A hoisted gripper hangs from its rope by this part and must turn freely about it. Heights count upward from the underside of a 20 × 35 × 10 mm thrust bearing, which the part carries from below; the bearing's pocket is 35 mm across and goes on for another 10 mm beneath. A bronze bush of 20 mm bore guides the part from 43 to 63 mm. The rope socket's fork has a 12.2 mm gap and a 12 mm pin at 136 mm, and its tips reach 14 mm below the pin. The pull is 2.0 kN in use and 3.1 kN at the proof test. When the tool is set down, the part must not drop out. We need 20 a year.

Everything hangs on this piece, so I turn head and shank from one bar of 42CrMo4, with no thread or weld in the load path. The head is 34 mm across and 8 mm thick: it backs the bearing almost to its rim and stays 2 mm inside the pocket.

The shank is 19.96 mm, which leaves 0.04 mm of play in the bush. A circlip groove at 63.2 mm, just above the bush, keeps the stem from dropping when the rope goes slack.

The top is milled to a tongue 11.5 mm thick for the fork's 12.2 mm gap. Its flats are 28.2 mm long, so the shoulders clear the fork's tips by 0.2 mm. Beside the 12 mm pin hole 78 mm² of steel remain: 3,100 N / 78 = 40 MPa at the proof test.

CAD program (build123d, mm):

```python
"""Swivel stem."""

from collections import namedtuple
from build123d import *

BACK = (0, 1, 0)
SIDES = (-1, 1)
UP, DOWN = (Align.CENTER, Align.CENTER, Align.MIN), (Align.CENTER, Align.CENTER, Align.MAX)
Circlip = namedtuple("Circlip", "groove slot t lug back")
STEM_CLIP = Circlip(19, 1.3, 1.2, 4, 2.6)
Bush = namedtuple("Bush", "bore d length flange t")
SWIVEL_BUSH = Bush(20, 26, 20, 32, 3)
FORK_TIP = 14
EYE_T = 11.5
PIN_D = 12
JOURNAL_PLAY = 0.04
HANGER_H = 70
HANGER_POCKET = 20
THRUST_H = 10
STEM_HEAD_D = 34
STEM_HEAD_H = 8
STEM_L = 150
STEM_FLAT_L = 2 * FORK_TIP + 0.2
STEM_GROOVE_AT, STEM_PIN_AT = HANGER_H - HANGER_POCKET + THRUST_H + SWIVEL_BUSH.t + 0.2, STEM_L - FORK_TIP


def hole(at, along, d, depth):
    with Locations(Plane(at, z_dir=along)):
        Cylinder(d / 2, depth, align=UP, mode=Mode.SUBTRACT)


def half_section(points):
    """The outline of a round piece, from (radius, z) points."""
    with BuildSketch(Plane.XZ) as section:
        Polygon(*points, align=None)
    return section.sketch


def groove_profile(d, clip, at):
    """A circlip groove that begins at z = at."""
    return [(d / 2, at), (clip.groove / 2, at), (clip.groove / 2, at + clip.slot), (d / 2, at + clip.slot)]


STEM_D = SWIVEL_BUSH.bore - JOURNAL_PLAY

r, head = STEM_D / 2, STEM_HEAD_D / 2
with BuildPart() as stem:
    revolve(half_section([(0, -STEM_HEAD_H), (head - 0.5, -STEM_HEAD_H), (head, 0.5 - STEM_HEAD_H), (head, -0.5), (head - 0.5, 0), (r, 0),
                          *groove_profile(STEM_D, STEM_CLIP, STEM_GROOVE_AT), (r, STEM_L - 1), (r - 1, STEM_L), (0, STEM_L)]), axis=Axis.Z)
    with Locations(*[(0, side * (EYE_T / 2 + r / 2), STEM_L) for side in SIDES]):
        Box(2 * STEM_D, r, STEM_FLAT_L, align=DOWN, mode=Mode.SUBTRACT)  # tongue for the rope socket's fork
    hole((0, -r, STEM_PIN_AT), BACK, PIN_D, STEM_D)

result = stem.part
```
